Behind a robot's removable rear panel is a wall through which its battery is changed. Design the wall. Heights are from the floor, x from the middle, depth forward from the wall's outer face.

- It stands on the floor sheet at 73 and supports the deck at 270. Side covers close against it at x=±149.
- Battery: 180 wide, from 87 to 207 high, drawn straight out by hand, with room for fingers at both sides and above.
- A brake release knob with an M16 barrel sits at height 248, x=0.
- M6 threads for the rear panel: x=±134, heights 126 and 256.
- M5 threads: bottom x=0,±92, depth 22; top x=±78, depth 25.
- Side covers' 4 mm pegs: depth 13, heights 100 and 245.
- Yearly need: 40.

The battery opening takes up most of this wall, so what remains has to be stiff. I cut a hatch of 240 x 148 mm, from 82 to 230 high. It leaves 30 mm for fingers at each side of the battery and 23 above, and its sill is 5 mm below the battery, which slides out without catching.

Around the hatch there remain 29 mm at each side, 40 above and only 9 below. Flat, such a frame would twist. Folded from 2 mm 5052 with flanges on all four edges, 34 mm deep at top and bottom and 22 at the sides, each strip becomes an angle.

The 16.5 mm hole for the release knob sits in the 40 mm strip on top, with almost 10 mm of metal between it and the hatch. The panel's threads are press-in M6 nuts in the side strips. The hatch has 6 mm corner radii.

The part in CadQuery (millimetres):

```python
"""Rear bulkhead. y = 0 is its outer face, with depth along +y; z = 0 is its underside, 73 over the floor."""

import cadquery as cq

CLEAR = {3: 3.4, 4: 4.5, 5: 5.5, 6: 6.6, 8: 9, 10: 11, 12: 12.3, 16: 16.5}
CLINCH = {4: (5.4, 7.9, 2), 5: (6.4, 8.7, 2), 6: (8.7, 11, 4)}  # shank, body, height
RELIEF = 1.5  # how far the corner notches run past the bends
BASE_L = 690
DECK_Z = 274
DECK_T = 4
SHELL_TOP = DECK_Z - DECK_T
SEAM_X = 149
COVER_PEG_Y, COVER_PEG_Z, PEG_HOLE = 329, (100, 245), 5
PANEL_T = 3
PANEL_SCREW_Z = (256, 126)
REAR_SCREWS = [(x, z) for x in (-134, 134) for z in PANEL_SCREW_Z]
DECK_END_X = 78
DECK_END_Y = 317
PAN_T = 3
WING_Z = 70
WING_TOP = WING_Z + PAN_T
BULKHEAD_T, BULKHEAD_SIDE, BULKHEAD_LIP = 2, 22, 34
BULKHEAD_Y = BASE_L / 2 - PANEL_T
BULKHEAD_H, BULKHEAD_CORNER = SHELL_TOP - WING_TOP, 2 * BULKHEAD_T + RELIEF
BULKHEAD_SCREW_X, BULKHEAD_SCREW_Y = (-92, 0, 92), 320
HATCH_W, HATCH_H, HATCH_Z, HATCH_R = 240, 148, 156, 6
RELEASE_Z = 248
RELEASE_BARREL = (16, 16)


def pair(x, y=0):
    return [(-x, y), (x, y)]


def rear_openings(depth):
    """The battery slides straight out of its tray through the hatch, with room for fingers at both sides and above."""
    plane = cq.Workplane("XZ", origin=(0, 0, -WING_TOP))
    screws = plane.pushPoints(REAR_SCREWS).circle(CLINCH[6][0] / 2).extrude(-depth)
    release = plane.pushPoints([(0, RELEASE_Z)]).circle(CLEAR[RELEASE_BARREL[0]] / 2).extrude(-depth)
    hatch = (
        cq.Workplane("XZ", origin=(0, 0, HATCH_Z - WING_TOP))
        .rect(HATCH_W, HATCH_H)
        .extrude(-depth)
        .edges("|Y")
        .fillet(HATCH_R)
    )
    return screws, release, hatch


t, corner = BULKHEAD_T, BULKHEAD_CORNER
centered = (True, False, False)

# back with its side flanges
side_h = BULKHEAD_H - 2 * corner
sides = (
    cq.Workplane("XY", origin=(0, 0, corner))
    .box(2 * SEAM_X, BULKHEAD_SIDE, side_h, centered=centered)
    .edges("|Z and <Y")
    .fillet(2 * t)
    .cut(
        cq.Workplane("XY", origin=(0, t, corner))
        .box(2 * (SEAM_X - t), BULKHEAD_SIDE, side_h, centered=centered)
        .edges("|Z and <Y")
        .fillet(t)
    )
)

# back with its top and bottom lips
lip_w = 2 * (SEAM_X - corner)
lips = (
    cq.Workplane("XY")
    .box(lip_w, BULKHEAD_LIP, BULKHEAD_H, centered=centered)
    .edges("|X and <Y")
    .fillet(2 * t)
    .cut(
        cq.Workplane("XY", origin=(0, t, t))
        .box(lip_w, BULKHEAD_LIP, BULKHEAD_H - 2 * t, centered=centered)
        .edges("|X and <Y")
        .fillet(t)
    )
)

bulkhead = sides.union(lips)

for opening in rear_openings(t):
    bulkhead = bulkhead.cut(opening)

peg_holes = (
    cq.Workplane("YZ")
    .pushPoints([(BULKHEAD_Y - COVER_PEG_Y, z - WING_TOP) for z in COVER_PEG_Z])
    .circle(PEG_HOLE / 2)
    .extrude(SEAM_X, both=True)
)
bottom_holes = (
    cq.Workplane("XY")
    .pushPoints([(x, BULKHEAD_Y - BULKHEAD_SCREW_Y) for x in BULKHEAD_SCREW_X])
    .circle(CLINCH[5][0] / 2)
    .extrude(t)
)
top_holes = (
    cq.Workplane("XY", origin=(0, 0, BULKHEAD_H))
    .pushPoints(pair(DECK_END_X, BULKHEAD_Y - DECK_END_Y))
    .circle(CLINCH[5][0] / 2)
    .extrude(-t)
)

result = bulkhead.cut(peg_holes).cut(bottom_holes).cut(top_holes)
```
